The back of a gearbox has an opening through which its wheels are fitted and inspected. Design the cover that closes it. All positions are from the cover's centre, seen from outside.

- Opening: 55 mm wide, 140 high, its centre 1.5 above; on the left it is milled out to 29 from the centreline.
- Eight M6 tapped holes at 35 left and right, and at 22.25 and 66.75 above and below. Screw heads are 4 high and need a socket.
- Two upright rails, inner faces 43 from the centreline, stand 11 proud of the joint face. Nothing, heads included, may pass them.
- A 0.5 mm gasket lies underneath.
- Two M10x1 oil plugs, heads 14 across and 3 high: the level plug 17.5 right and 8 below, the other 17.5 left and 31 above.
- Splashing oil at no pressure; hosed from outside.
- 3,000 a year.

The cover must seal, hold two threaded plugs and stay within 11 mm of the joint face. A flat steel plate 6.5 mm thick, for the plug threads, would bring the M6 heads level with the rails, with no margin, unless it were counterbored. A sand casting in grey iron gives two thicknesses directly, and needs only its back, seats and holes machined.

The plate is 82 x 157 mm, which leaves 2 mm to each rail. Its rim is 4.5 mm thick under the screws, so gasket, rim and head come to 9 mm. The middle rises to 8 mm. Plug seats are cut at 6.5 mm, which gives the M10x1 thread six full turns and brings the plug heads to 10 mm.

Each seat is 16 mm across, enough for a socket. The 6.6 mm screw holes leave 2.7 mm of sealing land beside the milled side of the opening, the narrowest place. The edges have 3° of draft.

The model, in CadQuery:

```python
"""Cover."""

import cadquery as cq

PLUG_TAP = (9, 30, 10, 10)
CLEARANCE = {3: 3.4, 4: 4.5, 5: 5.5, 6: 6.6, 8: 9}
PLUG_SEAT = 16  # also the cover screws' seats, with room for a socket
COVER = (82, 157)
COVER_RIM = 4.5
COVER_THICK = 8
COVER_SCREWS = [(x, (k - 1.5) * 44.5) for x in (-35, 35) for k in range(4)]
COVER_PLUGS, COVER_PLUG_SEAT = [(-17.5, 31), (17.5, -8)], 6.5


def rounded(width, height, radius, place=(0, 0, 0)):
    """A rectangle with rounded corners, centred on place."""
    return cq.Sketch().rect(width, height).vertices().fillet(radius).moved(cq.Location(place))


def cover_casting():
    cover = cq.Workplane("XY").placeSketch(rounded(*COVER, 5)).extrude(COVER_RIM + 1, taper=3)
    panel = (  # raised panel, bevelled at top and bottom
        cq.Workplane("XY")
        .placeSketch(
            rounded(COVER[0] - 2, COVER[1] - 10, 3, (0, 0, COVER_RIM + 1)),
            rounded(COVER[0] - 4, COVER[1] - 28, 3, (0, 0, COVER_THICK)),
        )
        .loft()
    )
    cover = cover.union(panel)
    for x in (-23, 23):  # two low swellings
        swelling = (
            cq.Workplane("XY")
            .placeSketch(
                rounded(8, 28, 1, (x, -43, COVER_THICK)),
                rounded(7, 8, 1, (x, -43, COVER_THICK + 1.2)),
            )
            .loft()
        )
        cover = cover.union(swelling)
    return cover


cover = cover_casting()
for places, seat, hole in ((COVER_SCREWS, COVER_RIM, CLEARANCE[6]), (COVER_PLUGS, COVER_PLUG_SEAT, PLUG_TAP[2])):
    cover = (
        cover.copyWorkplane(cq.Workplane("XY", origin=(0, 0, seat + 6)))
        .pushPoints(places)
        .cboreHole(hole, PLUG_SEAT, 6)
    )

result = cover
```
